A bolted cabin of steel posts on steel rails needs a part that ties each post's end to its rail and lets the post be taken off for transport. Measured inward from the common outer face, the shallowest posts occupy 50 to 100 mm, and a light strip on the rail ends at 57 mm. The part joins the post's side face and the rail's flat face, which meet at a right angle. The rail offers an M12 thread, 76 mm in from the outer face, at whatever distance from the post the part asks for. When the cabin is set up again, a post may stand 5 mm off along the rail. Weight goes straight from post to rail; take 1.4 kN along the rail from braking doors. Indoors, 336 a year.

The part has to join two faces at a right angle and let one of them shift, so I fold an angle from 6 mm S235, laser cut with its slot. One leg is welded to the post and the other is bolted to the rail. It is 36 mm wide. Centred on the thread it covers 58 to 94 mm, just behind the light strip and still on the shallowest post.

Both legs are 75 mm long. The slot is 13.5 mm wide, centred 46 mm from the post, and lets the bolt sit 6 mm either way, which covers the 5 mm asked. At the near end a 24 mm washer still starts 28 mm from the post, well clear of the bend, which ends at 12 mm.

Along the slot only friction holds. At a coefficient of 0.15, 1.4 kN needs 9.3 kN of clamping, which is modest for an M12. After welding the cleat is painted with its post.

CAD program (CadQuery, mm):

```python
"""Cleat. x = 0 is the post's side face, z = 0 the rail's flat face, and y = 0 the line of the thread, 76 in from the outer face."""

import cadquery as cq

CLEAT = 75
CLEAT_T = 6
CLEAT_W = 36
CLEAT_HOLE = 46
CLEAT_FLOAT = 6
CLEARANCE = {3: 3.4, 4: 4.5, 5: 5.5, 6: 6.6, 8: 9, 10: 11, 12: 13.5, 16: 17.5}


def slot(d, play):
    """A slot in which a pin of d can move so far either way along x."""
    return cq.Workplane("XY").center(CLEAT_HOLE, 0).slot2D(d + 2 * play, d)


bend = 2 * CLEAT_T  # outer radius: the inner one equals the thickness

part = (
    cq.Workplane("XZ")
    .moveTo(0, CLEAT)
    .lineTo(0, bend)
    .tangentArcPoint((bend, 0), relative=False)
    .lineTo(CLEAT, 0)
    .lineTo(CLEAT, CLEAT_T)
    .lineTo(bend, CLEAT_T)
    .tangentArcPoint((CLEAT_T, bend), relative=False)
    .lineTo(CLEAT_T, CLEAT)
    .close()
    .extrude(CLEAT_W / 2, both=True)
    .cut(slot(CLEARANCE[12], CLEAT_FLOAT).extrude(CLEAT_T))
)

result = part
```
